The front end of a 20 mm square stepper motor has to close the case, hold the rotor central within an air gap of 0.05 mm, and offer a NEMA 8 face: four M2 threads on a 16 mm square and a 15 mm pilot 1.5 mm high. Measured forward from the stator stack, that face lies at 5.5 mm and a 4 × 8 × 3 mm bearing, with an inner ring 5.2 mm across, sits from 2.5 to 5.5 mm under a forward push of about 4 N; the coil ends reach 3.2 mm and are 17.8 mm across flats in an eight-sided ring, round a sleeve 11.3 mm inside and 3.4 mm high. The stack has an 11.2 mm bore and four 2.2 mm holes on the same 16 mm square, the rotor's steel starts 0.98 mm inside it, mounting screws enter the face by 2.3 mm, the case may reach 60 °C, and 3,000 a year are needed for geared motors, with more for ungeared ones.

The air gap matters most, so the cap centres itself directly in the stator. A boss, bored 8 mm for the bearing, enters the 11.2 mm stator bore by 0.7 mm and stops 0.28 mm short of the rotor. Steel that close would divert the rotor's flux; aluminium doesn't.

The combined volume of both motor types pays for a die. A380 is cast with 1° of draft outside, and the seats and well are then machined to size.

The well is eight-sided like the coils, 18.2 mm across flats and 4 mm deep. That leaves 0.2 mm beside the coils and 0.6 mm over the sleeve, with side walls of about 0.9 mm.

The pilot also forms the bearing's end wall. Its 6.5 mm hole leaves a shoulder that touches only the outer ring.

Each M2 thread runs the full 5.5 mm. Tie screws enter 2.7 mm from behind and mounting screws 2.3 mm from ahead, so they stay 0.5 mm apart.

The part in FreeCAD (millimetres):

```python
"""Front cap."""

import math

import FreeCAD as App
import Part
from FreeCAD import Vector

EDGE = 0.2  # broken edges
REGISTER = 0.005  # off a spigot that centres one piece in the next
M2 = 2
FRAME, FRAME_CORNER = 20, 2
HOLE_SQUARE, PILOT_D, PILOT_H = 16, 15, 1.5  # NEMA 8 face
FRONT_CAP_L = 5.5
DRAFT = 1
WELL_AF = 18.2
WELL_CORNER = 1.5
FRONT_WELL = 4
BOSS_H = 0.7  # the bearing boss enters the stator's bore
FRONT_HOLE = 6.5
POLES = 8
STATOR_BORE = 11.2
POLE_PITCH = 360 / POLES
MOTOR_BEARING_OD, MOTOR_BEARING_W = 8, 3  # MR84
BEARING_SETBACK = 2.5  # from the stack to each motor bearing
FRONT_SEAT = BEARING_SETBACK + MOTOR_BEARING_W


def disc(d, start, end, x=0, y=0):
    return Part.makeCylinder(d / 2, end - start, Vector(x, y, start))


def octagon(across, corner, height):
    """A flat faces each pole."""
    radius = across / 2 / math.cos(math.radians(POLE_PITCH / 2))
    angles = [math.radians(POLE_PITCH * (i + 0.5)) for i in range(POLES)]
    points = [Vector(radius * math.cos(a), radius * math.sin(a), 0) for a in angles]
    prism = Part.Face(Part.makePolygon(points + points[:1])).extrude(Vector(0, 0, height))
    uprights = [e for e in prism.Edges if abs(e.CenterOfMass.z - height / 2) < 1e-4]
    return prism.makeFillet(corner, uprights)


def rounded_square(size, corner, z):
    c = size / 2 - corner
    centres = [(c, c), (-c, c), (-c, -c), (c, -c)]
    arcs = [Part.makeCircle(corner, Vector(x, y, z), Vector(0, 0, 1), 90 * i, 90 * (i + 1))
            for i, (x, y) in enumerate(centres)]
    edges = []
    for i, arc in enumerate(arcs):
        start = arcs[i - 1].Vertexes[-1].Point
        edges += [Part.makeLine(start, arc.Vertexes[0].Point), arc]
    return Part.Wire(edges)


def cap_outside(length):
    inset = length * math.tan(math.radians(DRAFT))
    return Part.makeLoft([rounded_square(FRAME, FRAME_CORNER, 0),
                          rounded_square(FRAME - 2 * inset, FRAME_CORNER - inset, length)],
                         True, True)


def cap_shell(length, well, seat):
    """The block with its well, boss and bearing seat; z = 0 lies on the stack."""
    cap = cap_outside(length).cut(octagon(WELL_AF, WELL_CORNER, well))
    cap = cap.fuse(disc(STATOR_BORE - REGISTER, -BOSS_H, well)).removeSplitter()
    cap = cap.cut(disc(MOTOR_BEARING_OD, -BOSS_H, seat))
    rims = [e for e in cap.Edges if abs(e.CenterOfMass.z + BOSS_H) < 1e-4]
    return cap.makeChamfer(EDGE, rims)


cap = cap_shell(FRONT_CAP_L, FRONT_WELL, FRONT_SEAT)
cap = cap.fuse(disc(PILOT_D - REGISTER, FRONT_CAP_L, FRONT_CAP_L + PILOT_H)).removeSplitter()
cap = cap.cut(disc(FRONT_HOLE, 0, FRONT_CAP_L + PILOT_H))
for x in (-HOLE_SQUARE / 2, HOLE_SQUARE / 2):  # tie screws from behind, mounting screws from ahead
    for y in (-HOLE_SQUARE / 2, HOLE_SQUARE / 2):
        cap = cap.cut(disc(M2, 0, FRONT_CAP_L, x, y))

result = cap
Part.show(result)
```
